- A hand-operated shutter that stops plastic pellets falling from a hopper into a machine's feed throat.
- Datum: the centre of the vertical feed hole, 56 mm across; x is the direction of pulling.
- Channel: 84.4 mm wide and 8.3 mm high, along x, between a flat face below and the hopper's base above. The base reaches 105 mm to each side of the datum.
- Stop: a fixed 6 mm upright pin at x = 60, y = 32.
- Open, the feed hole must be fully clear. Pushed 60 mm towards -x, it must be fully covered, without the part standing out at that end.
- The grip must stay outside the base at +x in both positions.
- Load: at most 25 kg of pellets; dust.
- One per machine, 1,500 a year.

The channel sets the section: a plate 84 x 8 mm leaves 0.4 mm sideways and 0.3 mm in height, so it slides freely and pellets can't follow. Hot-rolled plate won't do, as it can be over 8.3 mm thick or bowed. The part is laser cut from bright-drawn S235 flat, 100 x 8 mm, which is at most 8 mm thick. It is then deburred, straightened to within 0.2 mm if the cutting has bowed it, and blackened.

A 56 mm hole matches the feed when open. Moved 60 mm, its edge lies 4 mm past the feed's edge, so the hole is covered. The plate runs from 45 mm behind the hole's centre to 205 mm ahead of it. Shut, its rear end is just flush with the base, and the 56 x 20 mm finger hole still begins 10 mm outside.

A slot 66 mm long and 6.4 mm wide rides on the pin and stops the plate at both ends of its 60 mm. Shut, the slot passes only 0.8 mm outside the feed hole. Pellets can't cross that strip to the slot, as the play in height is only 0.3 mm, though dust may find its way.

CAD program (build123d, mm):

```python
"""Hopper slide."""

from types import SimpleNamespace as Sizes
from build123d import *

FEED = Sizes(size=(210, 146, 55), screws=(170, 104), sink=31, bore=56, slide=(-45, 205), slide_w=84, slide_t=8, slot=(84.4, 8.3), travel=60, pin=(60, 32), pin_d=6)
ADD, CUT = Mode.ADD, Mode.SUBTRACT
CENTRE = ((0, 0),)


def mid(width, at=0):
    return at - width / 2, at + width / 2


def frame(u, v):
    return [(u[0], v[0]), (u[1], v[0]), (u[1], v[1]), (u[0], v[1])]


def outline(points, radius=0):
    """A closed sketch; a third number on a point is that corner's radius."""
    with BuildSketch() as sketch:
        Polygon(*[p[:2] for p in points], align=None)
        for p in points:
            if r := p[2] if len(p) > 2 else radius:
                fillet(sketch.vertices().sort_by_distance((*p[:2], 0))[0], r)
    return sketch.sketch


def pad(sketch, span, along="z", mode=ADD):
    """Extrudes a sketch between two heights along an axis. Its coordinates are (y, z), (x, z) or (x, y)."""
    low, high = sorted(span)
    plane = {"x": Plane.YZ.offset(low), "y": Plane.XZ.offset(-high), "z": Plane.XY.offset(low)}[along]
    extrude(plane.location * sketch, high - low, dir=plane.z_dir, mode=mode)


def discs(d, at=CENTRE):
    with BuildSketch() as sketch:
        with Locations(*at):
            Circle(d / 2)
    return sketch.sketch


def prism(points, span, along="z", radius=0, mode=ADD):
    pad(outline(points, radius), span, along, mode)


def block(x, y, z, radius=0, along="z", mode=ADD):
    u, v, span = {"x": (y, z, x), "y": (x, z, y), "z": (x, y, z)}[along]
    prism(frame(u, v), span, along, radius, mode)


def boss(d, span, along="z", at=CENTRE, mode=ADD):
    pad(discs(d, at), span, along, mode)


def bore(d, span, along="z", at=CENTRE):
    boss(d, span, along, at, CUT)


def slots(length, width, span, along="z", at=CENTRE, mode=CUT, turn=0):
    with BuildSketch() as sketch:
        with Locations(*at):
            SlotOverall(length, width, rotation=turn)
    pad(sketch.sketch, span, along, mode)


with BuildPart() as slide:
    t = (0, FEED.slide_t)
    block(FEED.slide, mid(FEED.slide_w), t, 10)
    bore(FEED.bore, t)
    slots(FEED.travel + FEED.pin_d, FEED.pin_d + 0.4, t, at=[(FEED.pin[0] + FEED.travel / 2, FEED.pin[1])])
    slots(56, 20, t, at=[(FEED.slide[1] - 20, 0)], turn=90)  # finger hole

result = slide.part
```
